- Fixed anchor for two small return springs in a circuit breaker's mechanism: one resets the trip shaft, the other lifts the release lever.
- Both springs end on one line, square to a 4 mm steel frame plate with a 6 mm hole.
- Distances from the plate's outer face: trip spring 9, release spring 49.2.
- Spring hooks: 0.6 mm wire. They must not wander along the anchor under ship vibration.
- Loads: the trip spring pulls up with about 5 N. The release spring pulls down, with about 11 N at most when its lever is pressed.
- The plate can be reached from outside when the anchor goes in.
- Life: 10,000 operations. Quantity: 600 a year.

Since both springs end on the same line, one cantilevered bar can hold them, with a single hole in the frame.

It is turned from C45 and zinc plated. The root is 6.02 mm for a press fit in the 6 mm hole, and stays that thick for 5 mm outside the plate, where the bending is greatest. Beyond that the bar is 4 mm.

Each hook sits in a neck, 2.8 mm in diameter and 1.4 wide, which keeps the 0.6 mm wire in its plane. The bar runs on 3.5 mm past the outer hook, so that this neck has a shoulder on both sides.

The inner neck is the weakest section, because the outer spring bends it over 41 mm: 11 x 41 / (π x 2.8³ / 32) = about 210 MPa. C45 carries that. At the plate, the 6 mm root sees less than 30 MPa.

CAD program (CadQuery, mm):

```python
"""Spring bar. Anchors the return springs of the release lever and of the trip shaft.

The frame plate's outer face is z = -30 and its inner face z = -26; the bar's free end points to -z.
"""

import cadquery as cq

TIGHT = 0.02
CHEEK_IN = 26
POST_D = 4
POST_TIP = 3.5
POST_NECK = 2.8
TRIP_PLANE = -39
RELEASE_PLANE = -79.2

start = RELEASE_PLANE - POST_TIP
lead = 0.4
post_r = POST_D / 2
head_r = (6 + TIGHT) / 2


def neck(z):
    return [
        (post_r, z - 0.7),
        (POST_NECK / 2, z - 0.7),
        (POST_NECK / 2, z + 0.7),
        (post_r, z + 0.7),
    ]


# A round piece along z from start, with a lead-in at both ends.
points = [
    (0, start),
    (post_r - lead, start),
    (post_r, start + lead),
    *neck(RELEASE_PLANE),
    *neck(TRIP_PLANE),
    (post_r, TRIP_PLANE + 4),
    (head_r, TRIP_PLANE + 4),
    (head_r, -CHEEK_IN - lead),
    (head_r - lead, -CHEEK_IN),
    (0, -CHEEK_IN),
]

result = cq.Workplane("XZ").polyline(points).close().revolve(360, (0, 0), (0, 1))
```
